Between the two nose pods of a small camera drone, above its tilting camera, the body shows a bare wall that needs a black cover; 200,000 a year. The wall leans a little, from y = −59.5 at z = 47.4 to y = −59.7 at its top, and slopes back below that; the nose is toward −y, with heights from the floor and x from the centreline. It has two 1.6 mm holes at x = ±4.5, z = 51.5.

The camera sweeps up to z = 45.6 underneath. The pods close in from both sides: their undersides are at about z = 48.6 well out from the centre, and they curve up and inward to leave 7.6 mm on each side of the centreline at z = 56. The upper shell's edge crosses the top of the gap at z = 56.4. The cover carries no load, but it mustn't drop into the camera's path after a bump.

A cover with no load can be a thin moulded ABS plate, here 1.1 mm thick and coloured black in the material, so it needs no paint. The mould parts round its rim and the core forms the pegs.

Its outline follows the gap. It is 24.8 mm wide low down, where the pods are still above it, and narrows to 14.4 mm at the top between them. The lower edge at z = 46 stays 0.4 mm above the highest point of the camera's sweep.

Two 1.45 mm pegs run 2 mm back into the wall's 1.6 mm holes. They set the plate's position and angle, and glue holds it, so no screw shows on the nose. The plate's back is upright at y = −59.8, which leaves 0.1 to 0.3 mm for the glue above z = 47.4. A round stud, 2.2 mm across, stands 0.7 mm proud near the lower edge.

The model, in CadQuery:

```python
"""Brow plate. Closes the nose between the pods, over the camera."""

from math import hypot, radians, tan
import cadquery as cq

SMALL_WALL = 1.1  # the plate's thickness
BROW_PLATE, BROW_PLATE_Y = [(12.4, 46, 1.5), (12.4, 50.2, 1), (8.7, 52.9, 1.5), (7.2, 56.3, 0.4)], -59.8
BROW_PEGS = [(4.5, 51.5), (-4.5, 51.5)]
PEG = 1.45


def both_sides(half):
    return half + [(-x, *rest) for x, *rest in half[::-1]]


def eased(plane, corners):
    """A closed outline with rounded corners."""
    n = len(corners)

    def toward(i, k):
        (x, y, ease), (u, v, _) = corners[i % n], corners[k % n]
        t = ease / hypot(u - x, v - y)
        return x + (u - x) * t, y + (v - y) * t

    for i in range(n):
        plane = plane.bezier([toward(i, i - 1), corners[i][:2], toward(i, i + 1)]).lineTo(*toward(i + 1, i))
    return plane.close()


def pin(at, d, tip, root, draft=0.7):
    """A round boss along y that is d across at its tip and widens toward its root."""
    h = root - tip
    return cq.Solid.makeCone(
        d / 2, d / 2 + h * tan(radians(draft)), h, cq.Vector(at[0], tip, at[1]), cq.Vector(0, 1, 0)
    )


face = BROW_PLATE_Y - SMALL_WALL
plate = eased(cq.Workplane("XZ", origin=(0, BROW_PLATE_Y, 0)), both_sides(BROW_PLATE)).extrude(SMALL_WALL)
boss = pin((0, BROW_PLATE[0][1] + 2), 2.2, face - 0.7, face + 0.5)
pegs = (
    cq.Workplane("XZ", origin=(0, BROW_PLATE_Y + 2, 0))
    .pushPoints(BROW_PEGS)
    .circle(PEG / 2)
    .extrude(BROW_PLATE_Y + 2 - (face + 0.5))
)

result = plate.union(cq.Workplane(obj=boss)).union(pegs)
```
